Cords hang a padded sensor ball inside a landing frame. This part ties two of them to the ball's nylon core, through its soft skin.

All heights are from the seat on the core, plus outward.
- Core: an 11.6 mm recess at the seat; below it a 7.3 mm hole 8.1 mm deep, narrowing to 5.3 mm. An M5 flange nut, 5 mm high, bears at -11.5 mm.
- Skin: 1.6 mm thick from +1 to +2.6 mm, with a 9.7 mm hole in the floor of a 12 mm well. It must seal, and stay on when pulled outward.
- The well's rim lies 22 mm above the seat, and the ball's foam crushes 10 mm. No metal may then stand out.
- Cords: two loops, each of two turns of 1.5 mm nylon, leaving about 23° either side of the axis.
- Peak pull: 2800 N outward in all.
- Outdoor use; 800 a year.

One turned stud does three jobs: it anchors the cords, bears on the core and holds the skin. At 2800 N the M5 thread (14.2 mm²) sees 197 MPa, which 7075-T6 carries.

The head is an 11 mm ball milled to 4 mm thick, centred at +6.5 mm. Its tip is at +12 mm, 10 mm below the well's rim, so it stays inside when the foam is crushed. The 4.8 mm hole passes four 1.5 mm strands, which bundle to 3.6 mm, and is countersunk to spare them its edges. The metal beside the hole sees about 120 MPa.

The countersinks alone do not spare the cords every edge. The cords also bend over the head's outer edges, where the flats meet the ball, and sharp ones could cut them: these are rounded to 0.5 mm. After machining, an abrasive cord drawn through the hole smooths the countersinks' corners. Each countersink is 6 mm across, which clears the collar by 0.1 mm. A cone flared on beyond it would sink a walled pocket 0.8 mm deep in the collar, which no cutter from the side can leave.

An 11 mm flange takes the seat, and a 7 mm spigot, 7.5 mm long, takes side pull in the core's hole instead of the thread.

The skin's 9.7 mm hole grips a 10 mm groove. Above it an 11.8 mm collar nearly fills the well, so the skin has no room to fold past. Its hold on a hot day is still to be tested.

CAD program (CadQuery, mm):

```python
"""Anchor eye. Its flange bears on the core at z = 0, its spigot takes the side pull, and the eye lies in the xz plane."""

import cadquery as cq

LEAD_IN = 0.5
POD_WALL = 1.6
EYE_D, EYE_HOLE_D, EYE_SINK_D, EYE_T, EYE_HEIGHT = 11, 4.8, 6, 4, 6.5  # the countersink clears the collar by 0.1
EYE_ROUND = 0.5  # on the head's outer edges, over which the cords bend
EYE_FLANGE_T, EYE_GROOVE_D, EYE_COLLAR_D, EYE_COLLAR_T = 1, 10, 11.8, 0.8  # the skin grips in the groove like a grommet, under a collar that fills its well
EYE_THREAD = 5
EYE_SHANK = 17.5
EYE_SPIGOT_D = 7
EYE_SPIGOT_L = 7.5
EYE_STEP = (EYE_SPIGOT_D - EYE_THREAD) / 2

collar_z = EYE_FLANGE_T + POD_WALL
eye = (
    cq.Workplane("XZ")
    .moveTo(0, -EYE_SHANK)
    .lineTo(EYE_THREAD / 2 - LEAD_IN, -EYE_SHANK)
    .lineTo(EYE_THREAD / 2, LEAD_IN - EYE_SHANK)
    .lineTo(EYE_THREAD / 2, -EYE_SPIGOT_L - EYE_STEP)
    .lineTo(EYE_SPIGOT_D / 2, -EYE_SPIGOT_L)
    .lineTo(EYE_SPIGOT_D / 2, 0)
    .lineTo(EYE_D / 2, 0)
    .lineTo(EYE_D / 2, EYE_FLANGE_T)
    .lineTo(EYE_GROOVE_D / 2, EYE_FLANGE_T)
    .lineTo(EYE_GROOVE_D / 2, collar_z)
    .lineTo(EYE_COLLAR_D / 2, collar_z)
    .lineTo(EYE_COLLAR_D / 2, collar_z + EYE_COLLAR_T)
    .lineTo(EYE_D / 2, collar_z + EYE_COLLAR_T)
    .lineTo(EYE_D / 2, EYE_HEIGHT)
    .tangentArcPoint((0, EYE_HEIGHT + EYE_D / 2), relative=False)
    .close()
    .revolve(360, (0, 0), (0, 1))
)
eye = eye.cut(
    cq.Workplane("XY", origin=(0, 0, collar_z + EYE_COLLAR_T))
    .rarray(1, EYE_T + EYE_D, 1, 2)
    .box(2 * EYE_D, EYE_D, EYE_D, centered=(True, True, False))
)
# where the flats meet the ball; the rounding runs on down to the collar
eye = (
    eye.edges()
    .filter(lambda edge: abs(edge.Center().y) > EYE_T / 2 - 0.01 and edge.Center().z > EYE_HEIGHT)
    .fillet(EYE_ROUND)
)
for plane, y in (("XZ", -EYE_T / 2), ("ZX", EYE_T / 2)):
    eye = eye.copyWorkplane(cq.Workplane(plane, origin=(0, y, EYE_HEIGHT))).cskHole(
        EYE_HOLE_D, EYE_SINK_D, 90, depth=EYE_T
    )  # an abrasive cord smooths its corners after machining

result = eye
```
